- Keeps rain and wash water out where a round post comes up through the plastic top of an outdoor robot.
- The post's flange is 82 mm across and stands 2 mm above the cover; metal spacers fix that gap.
- Centred on the post's axis: its leg, 44 mm across, passes through a 46 mm hole in the cover.
- Four spacer necks, 10 mm across, stand at (±23, ±23) mm and pass through 11 mm holes in the cover.
- The cover is thin formed plastic, not quite flat, and must not be pushed down hard.
- 0 to 50 °C, sunlight at the edge.
- One per robot, 300 a year.

There are five holes in the cover to seal, and a gap that the spacers hold at 2 mm. A single soft ring under the whole flange covers them all.

Solid rubber would press hard on a thin, uneven cover. Closed-cell foam follows it at low force and soaks up no water. I take 3 mm sheet, which the 2 mm gap squeezes by a third. That leaves some squeeze where the cover dips.

The outline is the flange's own 82 mm, so nothing sticks out to catch water. The middle hole is 44 mm and the four small ones are 10 mm, the sizes of the leg and the necks, so the foam closes on them. Outside each neck 3.5 mm of foam remains, and 5.5 mm between neck and leg.

Die cutting suits a flat part: one simple steel-rule tool cuts outline and holes together.

The part in CadQuery (millimetres):

```python
"""Post gasket."""

import cadquery as cq

SIDES = (-1, 1)
POST_PITCH = 46
SPACER_NECK = 10
POST_GASKET = 3
POST_SCREWS = [(i * POST_PITCH / 2, j * POST_PITCH / 2) for i in SIDES for j in SIDES]
POST_FLANGE = 82
POST_LEG = 44


result = (
    cq.Workplane("XY")
    .circle(POST_FLANGE / 2)
    .circle(POST_LEG / 2)
    .pushPoints(POST_SCREWS)
    .circle(SPACER_NECK / 2)
    .extrude(POST_GASKET)
)
```
